Inside a drone's motor pod, this piece holds a lamp and the connectors of two motors. The pod's chamber is round, of radius 24.8 mm, and 23 mm high; it opens when its upper half is lifted off, and has a window 19.2 mm high that spans 72° to each side. From the chamber's centre, with x outward: the lamp's board, 29 × 16 mm, has its back at x 16.5 and holes at y ±10.5, with a socket in the middle of its back; a lens over the window is screwed on at ±61°, at radius 24.7 mm; and two connectors, 11 mm wide, 5.2 mm high and 10 mm long, lie at x -20 to -10, 3.4 mm above and below the middle, with flat motor leads looping forward of them. The heads of each motor's four screws, 5.7 mm wide and 1.65 mm high, stand on the chamber's floor and ceiling at x and y ±6.7. Loads are only those of plugging by hand. Every craft takes four, or 400 a year.

The chamber can hold the carrier without screws of its own. Two posts, 7 mm wide at ±61°, are 22.4 mm tall in the 23 mm chamber. They overlap the window's rims by 1.6 mm above and below, so the carrier can't move outward, and it lifts out once the pod is open. The same posts take the lens's screws in 1.7 mm holes.

A 2 mm wall at x 10 joins the posts. It is 18 mm high, and so passes the heads of the motors' screws with 0.85 mm to spare above and below. Two bosses of 5.6 mm bring the board forward to x 16.5, and an opening of 11 × 10 mm leaves room for its socket.

A shelf 1.6 mm thick runs back to x -20, with one connector bonded on each face. Between the connectors and the wall only two rails of 4 mm remain, which gives the leads room to loop.

All this in one piece suits sintered PA12, whose powder supports the shelf and wall during the build. It shows only through the lens and stays unpainted.

The part in build123d (millimetres):

```python
"""Light carrier. Its two posts stand behind the rims of the pod, which so holds lens and board."""

from build123d import *

UP = (Align.CENTER, Align.CENTER, Align.MIN)
SIDES = (1, -1)
PILOT = 1.7
TAPPING_BOSS = 5.6
PLAY = 0.3  # between a printed piece and its neighbour
WALL = 2
POD_H = 14
POD_BORE_R, POD_FLOOR = 24.8, 2.5
LENS_SCREW_ANGLE = 61
CARRIER_X, CARRIER_H, CARRIER_POST, CARRIER_WINDOW = 10, 18, 7, (11, 10)
SHELF_X, SHELF_W, SHELF_T, SHELF_RAIL = (-20, -10), 21, 1.6, 4  # carries the sockets of both motors
LIGHT_X = 16.5
LIGHT_HOLE_Y = 10.5


def posts(places, diameter, low, high, mode=Mode.ADD, on=Plane.XY):
    """Round posts, or holes, from low to high, in the piece that is being built."""
    with Locations(*[on.location * Pos(u, v, low) for u, v in places]):
        Cylinder(diameter / 2, high - low, align=UP, mode=mode)


def holes(places, diameter, low, high, on=Plane.XY):
    posts(places, diameter, low, high, Mode.SUBTRACT, on)


def block(x, y, z, mode=Mode.ADD):
    """A block between limits, in the piece that is being built."""
    with Locations((sum(x) / 2, sum(y) / 2, sum(z) / 2)):
        Box(abs(x[1] - x[0]), abs(y[1] - y[0]), abs(z[1] - z[0]), mode=mode)


def about(middle, size):
    return (middle - size / 2, middle + size / 2)


CENTRE = [(0, 0)]
LENS_SCREW_PLANES = [Plane.YZ.rotated((0, 0, s * LENS_SCREW_ANGLE)) for s in SIDES]

reach, height = POD_BORE_R - 0.1, POD_H - POD_FLOOR - PLAY
bosses = [(s * LIGHT_HOLE_Y, 0) for s in SIDES]
with BuildPart() as carrier:
    with BuildSketch():
        with Locations(*[Rot(0, 0, s * LENS_SCREW_ANGLE) * Pos(reach - 3, 0) for s in SIDES]):
            Rectangle(9, CARRIER_POST)
        Circle(reach, mode=Mode.INTERSECT)
    extrude(amount=height, both=True)
    block(about(CARRIER_X, WALL), about(0, 2 * reach - 12), about(0, CARRIER_H))
    block((SHELF_X[0], CARRIER_X), about(0, SHELF_W), about(0, SHELF_T))
    block((SHELF_X[1], CARRIER_X - WALL / 2), about(0, SHELF_W - 2 * SHELF_RAIL), about(0, SHELF_T), Mode.SUBTRACT)
    block(about(CARRIER_X, 2 * WALL), about(0, CARRIER_WINDOW[0]), about(0, CARRIER_WINDOW[1]), Mode.SUBTRACT)
    posts(bosses, TAPPING_BOSS, CARRIER_X, LIGHT_X, on=Plane.YZ)
    holes(bosses, PILOT, CARRIER_X, LIGHT_X, Plane.YZ)
    for plane in LENS_SCREW_PLANES:
        holes(CENTRE, PILOT, reach - 7, reach + 1, plane)

result = carrier.part
```
